A drone's sealed plastic hull holds a power board that gives off 2.2 W and a video transmitter that gives off 2 W. This part takes the heat outside. Datum: the transmitter's screw line on the centreline, at the nose floor's outer face; y runs aft.

- Window in the floor: 32 mm wide from y = -9 to 11.5, then narrowing to 17 mm at y = 23. The part closes it watertight from outside.
- Transmitter: 30 x 16 mm, lies on the inner face, two M2 screws at x = ±12.5.
- A heat plate's underside lies 18 mm above the datum, with two M2 screws at x = ±4.5, y = 19.5.
- Two 50 mm tubes pass outside. Their axes lie 11 mm below the floor and cross at y = 67.5, each 54° from the nose direction.
- The nose ends at y = -16.5; the ground is 39 mm below the floor.
- The two front rotors are 250 mm across. They turn about x = ±226.5, y = -97, 42 mm above the datum.
- Air up to 40 °C, salt water.
- Goal: about 15 K above the air.
- 150 a year.

15 K for 4.2 W means about 3.5 K/W, which calls for fins and moving air. The sink lies about 90 mm outside the front rotors' discs, so whether they draw enough air past it has to be tested. I mill it from 6061-T6 and anodise it against salt. At 150 a year that needs no tool, and one solid piece has no joint in the heat's way.

A 2 mm plate, 56 mm wide, overlaps the window all round for bonding. It tapers aft to stay about 4 mm off the tubes. Below it stand fins 8.5 mm high and 1.2 mm thick, with 3 mm gaps that a small cutter reaches and water leaves. They start 9 mm behind the front edge.

Two ribs are left 5.4 mm wide. They take the transmitter's threads, which are deeper than the plate; all holes are blind, so none can leak.

A block of 16 x 6 mm rises 18 mm to the heat plate. Its own drop is 2.2 × 0.018 / (167 × 0.000096) = 2.5 K.

The model, in FreeCAD:

```python
"""Heat sink. Closes the window in the nose's floor from outside. The transmitter is screwed on its inner face; all its holes are blind.

The origin lies at the floor's outer face, above the tubes' crossing: 67.5 mm aft of the brief's datum. z runs up.
FLOOR_Z, SKIRT_Z and HEAT_Z count from the tubes' axes; SKIRT_Z is the floor's outer face.
"""

import FreeCAD as App
import Part
from FreeCAD import Vector

SIDES = (1, -1)
TUBE_R = 25
FLOOR_Z = TUBE_R
SKIRT_Z = 11
NOSE_HALF = 40
BED_T = 6
POWER_W = 66
POWER_Y = -18
POWER_FRONT = POWER_Y - POWER_W / 2
HEAT_T = 2
HEAT_Z = FLOOR_Z + BED_T - HEAT_T
SINK_OUTLINE = [(28, -80.5), (28, -56), (8.5, -42)]  # under the nose, about 4 mm clear of the tubes
SINK_T, FIN_H, FIN_Y, FIN_PITCH, FIN_GAP = 2, 8.5, -71.5, 4.2, 3
FIN_SLOTS = [n * FIN_PITCH for n in range(-6, 7) if abs(n) != 3]  # two broad ribs take the transmitter's screws
RISER_L, RISER_W, RISER_CORNER, SINK_TAP, SINK_DRILL = 16, 6, 2, 5.5, 6.5
RISER_Y = POWER_FRONT + RISER_W / 2
RISER_HOLES = [(s * 4.5, RISER_Y) for s in SIDES]
RADIO_HOLE = 12.5
VIDEO_Y = -67.5
VIDEO_HOLES = [(s * RADIO_HOLE, VIDEO_Y) for s in SIDES]


def both_sides(half):
    return [*half, *((-x, y) for x, y in reversed(half))]


def rounded(half, corner, bottom, top):
    """A block with rounded upright edges, from the left half of its outline."""
    points = [Vector(x, y, bottom) for x, y in both_sides(half)]
    block = Part.Face(Part.makePolygon(points + points[:1])).extrude(Vector(0, 0, top - bottom))
    upright = [e for e in block.Edges if e.BoundBox.ZLength > (top - bottom) / 2]
    return block.makeFillet(corner, upright)


sink = rounded(SINK_OUTLINE, 2, -SINK_T - FIN_H, 0)

gaps = [
    Part.makeBox(FIN_GAP, 2 * NOSE_HALF, FIN_H, Vector(x - FIN_GAP / 2, FIN_Y - NOSE_HALF, -SINK_T - FIN_H))
    for x in FIN_SLOTS
]
gaps.append(Part.makeBox(2 * NOSE_HALF, NOSE_HALF, FIN_H, Vector(-NOSE_HALF, FIN_Y - NOSE_HALF, -SINK_T - FIN_H)))
sink = sink.cut(gaps[-1].multiFuse(gaps[:-1]).removeSplitter())

riser_half = [(RISER_L / 2, RISER_Y - RISER_W / 2), (RISER_L / 2, RISER_Y + RISER_W / 2)]
sink = sink.fuse(rounded(riser_half, RISER_CORNER, 0, HEAT_Z - SKIRT_Z)).removeSplitter()

for x, y, z in [*((x, y, 0) for x, y in VIDEO_HOLES), *((x, y, HEAT_Z - SKIRT_Z) for x, y in RISER_HOLES)]:
    sink = sink.cut(Part.makeCylinder(1, SINK_TAP, Vector(x, y, z - SINK_TAP)))
    sink = sink.cut(Part.makeCylinder(0.8, SINK_DRILL, Vector(x, y, z - SINK_DRILL)))

result = sink.removeSplitter()
Part.show(result)
```
